- It joins the end of a roof beam to the rail that the beam butts on at a right angle, in a robot's stand.
- Datum: the middle of the joint line on top; x points across the rail, y along it. Both top faces are level.
- Rail: 40 mm wide, from x = 0. It has a slot for M5 nuts along x = 10.
- Beam: 40 mm wide, on the side of negative x, with slots for M5 nuts along y = ±10.
- Access is from above only.
- Load: 100 N up or down at the beam's end, from a share of the robot's weight and of its push on a jammed tool.
- One a year, for a dry room.

Everything can be reached from above, and the two tops are level, so a flat plate across the joint is enough. For one piece I have it laser-cut from 5 mm aluminium.

Two screws go into the rail's slot at y = ±24. They stand wider apart than the beam, to hold it square in plan. Two more go into the beam's slots, 30 mm back from the joint. All holes are 5.5 mm. The outline follows the screws: 68 mm wide on the rail, tapering to the beam's 40 mm, with rounded corners.

A push upwards is the worse case. The plate then pries on its outer edge, 10 mm beyond the rail screws and 50 mm from the beam screws, so the rail screws feel 250 N each. Between their holes, 100 N x 40 mm = 4,000 N mm acts on a net section of 57 x 5 mm, which makes 17 MPa. Both are low.

The part in build123d (millimetres):

```python
"""Square tie plate."""

from math import cos, radians, sin
from build123d import *

CLEAR = {3: 3.4, 4: 4.5, 5: 5.5, 6: 6.6}
PLATE = 5
CELL = 20
BAR = 2 * CELL
TIE_BACK, TIE_HALF, TIE_MARGIN = 30, 24, 10  # tie plates on top of beams and rails


def turned(point, angle):
    """A point of the plane, turned about the origin."""
    c, s = cos(radians(angle)), sin(radians(angle))
    return (point[0] * c - point[1] * s, point[0] * s + point[1] * c)


def tie_holes(slant):
    """Two over the rail's inner slot, two over the beam; the origin is where the beam's middle meets the rail."""
    return [(CELL / 2, -TIE_HALF), (CELL / 2, TIE_HALF), turned((-TIE_BACK, CELL / 2), slant), turned((-TIE_BACK, -CELL / 2), slant)]


slant = 0

back = TIE_BACK + TIE_MARGIN
with BuildPart() as plate:
    with BuildSketch() as outline:
        Polygon((0, -TIE_HALF - TIE_MARGIN), (CELL, -TIE_HALF - TIE_MARGIN), (CELL, TIE_HALF + TIE_MARGIN), (0, TIE_HALF + TIE_MARGIN),
                turned((-back, BAR / 2), slant), turned((-back, -BAR / 2), slant), align=None)
        fillet(outline.vertices(), 4)
        with Locations(*tie_holes(slant)):
            Circle(CLEAR[5] / 2, mode=Mode.SUBTRACT)
    extrude(amount=PLATE)

result = plate.part
```
